Needed: a thread for the four M3 screws that hold a drone's arm in its body. The arm is a carbon tube whose 1.45 mm wall is too thin to tap.

Measured from the tube's inner end:
1. The tube's bore is 37 mm. It has 3.1 mm holes, top and bottom, at 16 and 72 mm.
2. Screws come from above and below, and their tips end 14 mm from the tube's axis.
3. A rubber plug fills the first 4 mm of the bore.
4. Power and signal leads run through and need a clear 24 mm.

The body's socket carries the bending from lift. The screws stop the arm from sliding and turning; the worst pull along the arm is 150 N, when the empty aircraft hangs from it. Carbon must not corrode the piece in the damp. Every gram counts. 9,000 a year.

A ring bonded inside the tube gives the screws metal to bite on and lets them tighten without crushing the carbon.

One part spans both pairs of holes, so their 56 mm spacing is set in a jig and not by the gluer. It is 70 mm long with a hole 7 mm from each end. The outside is 36.8 mm, which leaves 0.1 mm all round for epoxy between carbon and aluminium; glass beads in the epoxy keep the two apart.

Each end is a land 11 mm long with a 4.4 mm wall, more than the M3 thread's diameter. The 28 mm bore puts the screw tips flush with its surface, so none can chafe a lead. Between the lands nothing is loaded much, and the wall drops to 1 mm to save weight. It is turned from drawn tube whose bore stays as supplied, so only the outside is cut before tapping.

The part in CadQuery (millimetres):

```python
"""Root insert. Bonded in the arm's tube; takes its four screws.

z runs out along the arm; z = 0 is the insert's end, 9 mm inside the tube's inner end.
ROOT_SCREW_R counts from the drone's centre, which is 68 mm from the tube's inner end.
"""

import cadquery as cq

RIBS_ACROSS = (84, 112, 140)
ROOT_SCREW_R = (RIBS_ACROSS[0], RIBS_ACROSS[-1])
INSERT_D, INSERT_BORE, INSERT_WAIST, INSERT_LAND, INSERT_RAMP = 36.8, 28, 30, 14, 7
INSERT_L = ROOT_SCREW_R[1] - ROOT_SCREW_R[0] + INSERT_LAND


def half_section(*points):
    """A closed outline in the XZ plane, to be revolved: (r, z) about Z, or (x, r) about X."""
    return cq.Workplane("XZ").polyline(points).close()


land, waist, bore, ramp = INSERT_D / 2, INSERT_WAIST / 2, INSERT_BORE / 2, INSERT_RAMP
body = half_section(
    (bore, 0), (land - 0.5, 0), (land, 0.5), (land, INSERT_LAND - 3),
    (waist, INSERT_LAND - 3 + ramp), (waist, INSERT_L - INSERT_LAND + 3 - ramp),
    (land, INSERT_L - INSERT_LAND + 3), (land, INSERT_L - 0.5), (land - 0.5, INSERT_L), (bore, INSERT_L),
).revolve(360, (0, 0, 0), (0, 1, 0))

screw_holes = (
    cq.Workplane("YZ")
    .pushPoints([(0, INSERT_LAND / 2), (0, INSERT_L - INSERT_LAND / 2)])
    .circle(3 / 2)
    .extrude(INSERT_D / 2 + 1, both=True)
)

result = body.cut(screw_holes)
```
